This is the loose half of a clamp that locks a press's handwheel. The operator tightens it with a T-screw, at about 5 N m, and half a turn back should free the wheel.

Take the wheel's axis as datum. The hub's neck is 45.94 mm in diameter, in a groove 24.2 mm high. The fixed half has a matching 46 mm bore, and its face stands 1 mm back from the centre plane. It has two M12 threads, 38 mm to either side of the axis. A hexagon bolt, M12 x 30, stays tight in one. The T-screw goes in the other; it has a 20 mm collar and 31 mm of thread under it. Each needs at least 12 mm in the fixed half.

Only hand force acts on it, several times a day, in a dusty room. Make 200 a year.

To free the wheel with half a turn, only one side may open. On the bolted side the cap has a heel that fills the 2 mm gap and seats hard on the fixed half. The other side keeps its gap, and the T-screw springs it shut. The bore is only 0.06 mm larger than the neck, so a small movement is enough to grip or free it.

At 5 N m the screw pulls with about 5 / (0.2 x 0.012) = 2,100 N. The crown over the neck is 12 mm thick and 24 high, and bends with 2,100 x 38 / 576 = 140 MPa. Mild steel stands that. The piece is milled from a laser-cut blank.

The ears are 16 mm thick, which leaves 12 mm of the bolt and 13 of the T-screw in the fixed half. Spot faces of 22 mm give both a flat seat, and 13 mm holes let the cap tilt a little as it closes.

The model, in CadQuery:

```python
"""Clamp cap."""

import math
import cadquery as cq

CLAMP_H = 24
CLAMP_BORE = 46
CLAMP_D = 70
CLAMP_GAP = 2
CLAMP_SCREW_X = 38
CLAMP_X = 51
CLAMP_CAP_T = 16
CLAMP_EDGE_R = 3
CLAMP_COVE_R = 4.5
CLAMP_HOLE = 13
CLAMP_SPOT_D = 22


def clamp_plan(side, ear):
    """Half of the clamp that sits in the groove of the handwheel's hub."""
    ears = (
        cq.Workplane("XY")
        .box(2 * CLAMP_X, CLAMP_GAP + 2 * ear, CLAMP_H)
        .edges("|Z")
        .fillet(CLAMP_EDGE_R)
    )
    other_half = (
        cq.Workplane("XY")
        .box(2 * CLAMP_D, CLAMP_D, 2 * CLAMP_H)
        .translate((0, side * (CLAMP_GAP - CLAMP_D) / 2, 0))
    )
    return (
        cq.Workplane("XY")
        .circle(CLAMP_D / 2)
        .extrude(CLAMP_H / 2, both=True)
        .union(ears)
        .edges("|Z")
        .filter(lambda e: abs(math.hypot(e.Center().x, e.Center().y) - CLAMP_D / 2) < 0.1)
        .fillet(CLAMP_COVE_R)
        .cut(other_half)
    )


screws = [(-CLAMP_SCREW_X, 0), (CLAMP_SCREW_X, 0)]

# its heel is bolted tight; the T-screw draws the other side shut
heel = cq.Workplane("XY").box(CLAMP_X, CLAMP_GAP, CLAMP_H).translate((-CLAMP_X / 2, 0, 0))
bore = cq.Workplane("XY").circle(CLAMP_BORE / 2).extrude(CLAMP_H, both=True)
holes = (
    cq.Workplane("XZ", origin=(0, CLAMP_GAP, 0))
    .pushPoints(screws)
    .circle(CLAMP_HOLE / 2)
    .extrude(CLAMP_D)
)
# spot face
spots = (
    cq.Workplane("XZ", origin=(0, -CLAMP_GAP / 2 - CLAMP_CAP_T, 0))
    .pushPoints(screws)
    .circle(CLAMP_SPOT_D / 2)
    .extrude(CLAMP_D)
)

cap = clamp_plan(-1, CLAMP_CAP_T).union(heel).cut(bore).cut(holes).cut(spots)

result = cap
```
